Background: a drone's battery is lowered by hand into a bay and hangs from its top edge. Two guides on the bay's rear wall must lead its lower end in and keep it from swinging back.

Requirements, with distances forward from the wall and heights above ground:
- The seated battery's rear face is at 53 mm. It carries a nylon glide pad 2.5 mm thick and 14 mm wide opposite each guide, from 199 to 229 mm high.
- The battery's end caps pass at 50.35 mm on the way down.
- The wall has two 4.5 mm holes for each guide, one above the other, at 213 and 250 mm.
- Between the guides stands the battery socket. It reaches 35 mm forward and 299 mm high, its contact blades 320 mm high.
- Push from the battery: 25 N a guide.
- Many battery changes a day, with dust and no grease.
- 2,000 a year.

The guide fills the space between wall and battery and takes rubbing every day without grease. Acetal slides well on nylon, takes up little water and cuts cleanly. At 2,000 a year a mould isn't worth its cost, so I saw the guide from 12 × 50 mm flat bar.

The bar's 50 mm width is the reach from the wall. That leaves 0.35 mm to the passing end caps and 0.5 mm to the glide pad, so the battery drops freely but can't swing far. Extruded bar comes oversize, which could use up both gaps, so its width is first milled to 50 mm, +0/−0.2 mm.

The top is sawn off at 45°. The front edge ends at 222 mm and the back at 272 mm, so a battery lowered up to 15 mm too far back is led forward. Any further back, it comes down on the socket before it reaches the ramp, so the hand must bring it within those 15 mm. The foot is at 205 mm, which gives 17 mm of upright face against the pad.

Two blind M4 threads in the back take screws through the wall, so no screw head lies in the battery's way.

The model, in build123d:

```python
"""Battery guide. z is the height above ground, +y points forward, and y = 0 is the middle of the bar, 25 mm from the wall."""

import math
from collections import namedtuple
from functools import cache
from build123d import *

X = Vector(1, 0, 0)
Y = Vector(0, 1, 0)
CUT = Mode.SUBTRACT
PITCH = {3: 0.5, 4: 0.7, 5: 0.8, 6: 1.0, 8: 1.25}  # ISO 261 coarse
Bore = namedtuple("Bore", "at along d depth kind", defaults=["through"])


def oblong(length, width, r=0, at=(0, 0)):
    return [(at[0] + i * length / 2, at[1] + j * width / 2, r) for i, j in ((1, -1), (1, 1), (-1, 1), (-1, -1))]


def polar(r, degrees):
    return r * math.cos(math.radians(degrees)), r * math.sin(math.radians(degrees))


def facing(at, z_dir, x_dir=None):
    return Plane(Vector(at), x_dir=x_dir, z_dir=z_dir).location


GUIDE_BAR = (12, 50)
GUIDE_LOW = 205
GUIDE_TOP = 247
GUIDE_RAMP = 45
GUIDE_SCREWS_Z = (213, 250)


def blended(points, radii, closed):
    """Straight lines through points, with an arc of the given radius in each corner."""
    stops = []
    for k, (here, r) in enumerate(zip(points, radii)):
        if not r:
            stops.append((here, None, here))
            continue
        back, on = (points[k - 1] - here).normalized(), (points[(k + 1) % len(points)] - here).normalized()
        half = math.radians(back.get_angle(on)) / 2
        stops.append((here + back * (r / math.tan(half)), here + (back + on).normalized() * (r / math.sin(half) - r), here + on * (r / math.tan(half))))
    edges = []
    for k, (start, middle, end) in enumerate(stops):
        if middle is not None:
            edges.append(Edge.make_three_point_arc(start, middle, end))
        if closed or k + 1 < len(stops):
            edges.append(Edge.make_line(end, stops[(k + 1) % len(stops)][0]))
    return Wire(edges)


def outline(corners, plane=Plane.XY):
    """A sketch face from corners (u, v) or (u, v, radius)."""
    if sum(a[0] * b[1] - a[1] * b[0] for a, b in zip(corners, [*corners[1:], corners[0]])) < 0:
        corners = corners[::-1]
    return Face(blended([plane.from_local_coords((*c[:2], 0)) for c in corners], [c[2] if len(c) > 2 else 0 for c in corners], True))


def pad(corners, plane, start, end, mode=Mode.ADD):
    extrude(outline(corners, plane.offset(start)), end - start, dir=plane.z_dir, mode=mode)


def core_hole(hole):
    """Diameter and full depth of the drill under a tap."""
    return round(hole.d - PITCH[hole.d] + 0.01, 1), hole.depth + 3 * PITCH[hole.d]


def drill(holes):
    """Cuts holes; blind ones end in the drill's 118 degree point."""
    tools = []
    for hole in holes:
        d, depth = core_hole(hole) if hole.kind == "blind tap" else (hole.d, hole.depth)
        profile = [(0, -0.5), (hole.d / 2, -0.5), (hole.d / 2, hole.depth)]
        profile += [(d / 2, hole.depth), (d / 2, depth)] if hole.kind == "blind tap" else []
        profile += [(0, depth + 0.3 * d * hole.kind.startswith("blind"))]
        tools.append(facing(hole.at, hole.along) * Solid.revolve(outline(profile, Plane.XZ), 360, Axis.Z))
    add(tools, mode=CUT)


GUIDE_HOLES = [Bore((0, -GUIDE_BAR[1] / 2, z), Y, 4, 11, "blind tap") for z in GUIDE_SCREWS_Z]


@cache
def make_battery_guide():
    with BuildPart() as guide:
        pad(oblong(*GUIDE_BAR), Plane.XY, GUIDE_LOW, GUIDE_TOP + GUIDE_BAR[1])
        split(bisect_by=Plane((0, 0, GUIDE_TOP), X, (0, *polar(1, 90 - GUIDE_RAMP))), keep=Keep.BOTTOM)  # the ramp leads the battery in
        drill(GUIDE_HOLES)
    return guide.part


result = make_battery_guide()
```
